- Links the two crossed ankle motors of a small biped; wanted for both legs.
- Datum: pitch axis, along y (outward); x forward, z up.
- Pitch motor: drive horn face at y = -21, free idler face at y = 31. Each is 18 mm round, with a 2 x 1.1 mm key from z = 8.2 to -7 and pilots on a 13 mm circle. The carrier slides on from below.
- Roll motor: axis along x at z = -25. Faces x = ±15, body y = -10.5 to 30.5, 21 mm high, M2 threads at y = 13.5 and 25.5, z = -25 ± 5.5. Its two lead sockets lie in a recess in the rear face, 5 mm along y and 15.2 mm high, centred at y = 19.5.
- Foot: rolls ±30° on that axis, with arms at x = ±21. Its screw points reach in to x = ±16.2, within 7.5 mm of the axis. The sole's top is at z = -51.5, 42 mm wide.
- One lead runs down the outer side, near the rear.
- Load: 16 N standing; with a motor blocked, 1.37 N m about x, or about y through the horn only.
- 2,000 a year.

The roll motor lies in a tray, and two plates rise from the tray's ends to the pitch axis. All of it is one piece of 1.2 mm 5052-H32, laser-cut and bent up on four sides.

The outer plate stands at y = 31, 0.5 mm beyond the motor's tail. The inner plate takes all the drive. Its ear is 20 mm wide, so a blocked motor causes 1370 / (1.2 x 20² / 6) = 17 MPa in it; torque about x puts 1370 / 53 = 26 N up one plate and down the other. The tray is the weaker part: it takes the pitch motor's torque from the inner plate to the roll motor's screws as twist. Beside the relief it is an open strip, 38 mm long measured round the bends, so the shear is about 3 x 1370 / (38 x 1.2²) = 75 MPa, against about 0.58 x 160 = 93 MPa at yield. That holds, but next to the inner plate the side bends stop short and only the flat floor is left, 27.9 mm wide: 3 x 1370 / (27.9 x 1.2²) = 102 MPa, which is past yield. So the part as drawn misses the load of a blocked pitch motor. It must be made of 304 stainless sheet, with thickness and shape unchanged: that yields at about 0.58 x 205 = 119 MPa, and adds some 30 g per leg. Open keyways let the carrier slide on.

The side flanges rise over the motor's screws but drop to a low rail beside the roll axis, with a round relief for the foot's screw points.

The floor lies 0.5 mm under the case. At 30° of roll the rounded outer edge passes about 0.7 mm over the sole.

The shape is symmetrical front to back, with a tie hole near each edge of the outer plate, so the same piece serves both legs.

CAD program (CadQuery, mm):

```python
"""Ankle carrier. A channel that cradles the roll servo, tail to +y, between two plates that reach up to the pitch axis at the origin."""

import math
import cadquery as cq

SHEET = 1.2
BEND_R = 1.2
EDGE_R = 2
CLEAR = 2.4
TIE_HOLE, TIE_PITCH = 3.2, 6.5  # for a 2.5 mm cable tie
TAIL = 30.5
FACE = 15
CASE_FAR, CASE_NEAR, CASE_SIDE = 25.5, 13.5, 5.5  # M2 holes in both faces
CASE_HOLES = [(x, y) for x in (CASE_FAR, CASE_NEAR) for y in (-CASE_SIDE, CASE_SIDE)]
SOCKET_X = 19.5
POCKET = FACE + 0.15
PAD_END = 10  # the high part of the side flanges stops this far from the roll axis
YOKE = 21  # servo's middle to the yoke's inside
HORN_PCD = 13
HORN_HOLES = [(HORN_PCD / 2 * math.cos(math.radians(a)), HORN_PCD / 2 * math.sin(math.radians(a))) for a in (45, 135, 225, 315)]
EAR_R, EAR_HOLE = 10, 6.4
KEY_END = 7
KEY_W = 2
KEY_PLAY = 0.05
ANKLE_OFFSET = 25
ANKLE_OUT = TAIL + 0.5  # the outer plate clears the tail of the roll servo
ANKLE_HALF, ANKLE_FLOOR = 17.5, 36
ANKLE_TIE = (-12, -12)

root, half = BEND_R - ANKLE_FLOOR, POCKET - BEND_R


def rounded(sketch, corners):
    """Rounds the corners that have a third number."""
    for c in corners:
        if len(c) == 3:
            corner = cq.selectors.NearestToPointSelector((c[0], c[1], 0))
            sketch = sketch.vertices(corner).fillet(c[2]).reset()
    return sketch


def outline(*corners):
    """A polygon; a third number rounds that corner."""
    points = [c[:2] for c in corners]
    return rounded(cq.Sketch().polygon(points + points[:1]), corners)


def tangent(point, radius, hand):
    """Where a line from the point touches the circle round the origin."""
    angle = math.atan2(point[1], point[0]) + hand * math.acos(radius / math.hypot(*point[:2]))
    return radius * math.cos(angle), radius * math.sin(angle)


def ear(*corners):
    """A yoke arm round the origin; its root, toward -y, runs anticlockwise through the corners."""
    first, last = tangent(corners[0], EAR_R, -1), tangent(corners[-1], EAR_R, 1)
    edge = (
        cq.Workplane("XY")
        .polyline([first, *[c[:2] for c in corners], last])
        .threePointArc((0, EAR_R), first)
        .close()
    )
    return rounded(cq.Sketch().face(edge.val()), corners)


def trough(plane, low, high):
    """Section of the floor with a right-angle bend at each end, between the inside faces low and high."""
    a, b = low + BEND_R, high - BEND_R
    inner, outer = BEND_R, BEND_R + SHEET
    k = math.sqrt(0.5)
    return (
        plane.moveTo(a - outer, root)
        .threePointArc((a - k * outer, root - k * outer), (a, root - outer))
        .lineTo(b, root - outer)
        .threePointArc((b + k * outer, root - k * outer), (b + outer, root))
        .lineTo(b + inner, root)
        .threePointArc((b + k * inner, root - k * inner), (b, root - inner))
        .lineTo(a, root - inner)
        .threePointArc((a - k * inner, root - k * inner), (a - inner, root))
        .close()
    )


def horn_pattern():
    """Cutter for the horn's holes and keyway. The keyway opens with a lead-in at the top of the ear, and its round end is the stop."""
    slot = KEY_W / 2 + KEY_PLAY
    bottom, top = -KEY_END - KEY_PLAY, EAR_R + 1 + KEY_PLAY
    length = 100
    return (
        cq.Workplane("XZ", origin=(0, length / 2, 0))
        .circle(EAR_HOLE / 2)
        .extrude(length)
        .pushPoints(HORN_HOLES)
        .circle(CLEAR / 2)
        .extrude(length)
        .pushPoints([(0, (bottom + top) / 2)])
        .slot2D(top - bottom, 2 * slot, 90)
        .extrude(length)
        .polyline([(-slot, EAR_R - 1.2), (slot, EAR_R - 1.2), (slot + 1.4, EAR_R + 1.2), (-slot - 1.4, EAR_R + 1.2)])
        .close()
        .extrude(length)
    )


start, end, low, high = 2 * BEND_R - YOKE, ANKLE_OUT - 2 * BEND_R, -ANKLE_OFFSET - 5.5, 9.5 - ANKLE_OFFSET
flank = [(half, root), (half, root + 1.2, 0.6), (ANKLE_HALF, root + 1.2, 1.5), (ANKLE_HALF, -20, 5)]
arm = ear(*[(-c[0], *c[1:]) for c in flank[::-1]], *flank)

# floor and bends
end_bends = trough(cq.Workplane("YZ"), -YOKE, ANKLE_OUT).extrude(half, both=True)
side_bends = trough(cq.Workplane("XZ", origin=(0, end, 0)), -POCKET, POCKET).extrude(end - start)

# yoke plates
inner_plate = cq.Workplane("XZ", origin=(0, -YOKE, 0)).placeSketch(arm).extrude(SHEET)
outer_plate = (
    cq.Workplane("XZ", origin=(0, ANKLE_OUT + SHEET, 0))
    .placeSketch(arm)
    .extrude(SHEET)
    .pushPoints([(s * (ANKLE_TIE[0] + TIE_PITCH / 2), ANKLE_TIE[1]) for s in (-1, 1)])
    .circle(TIE_HOLE / 2)
    .cutBlind(SHEET)
)

# side flanges, with four screw holes and the window over the sockets
window = (
    cq.Workplane("XY", origin=(POCKET + SHEET / 2, SOCKET_X, -ANKLE_OFFSET))
    .box(4 * SHEET, 5.6, 15.6)
    .edges("|X")
    .fillet(1)
)
flange = (
    cq.Workplane("YZ", origin=(POCKET, 0, 0))
    .placeSketch(
        outline((start, root), (end, root), (end, high, EDGE_R), (PAD_END, high, 3), (PAD_END, low, 1), (start, low, 1))
    )
    .extrude(SHEET)
    .pushPoints([(x, y - ANKLE_OFFSET) for x, y in CASE_HOLES])
    .circle(CLEAR / 2)
    .cutBlind(SHEET)
    .pushPoints([(0, -ANKLE_OFFSET)])
    .circle(HORN_PCD / 2 + 1)  # clears the points of the yoke's screws
    .cutBlind(SHEET)
    .cut(window)
)

carrier = (
    end_bends.union(side_bends)
    .union(inner_plate)
    .union(outer_plate)
    .union(flange)
    .union(flange.mirror("YZ"))
    .cut(horn_pattern())
)

result = carrier
```
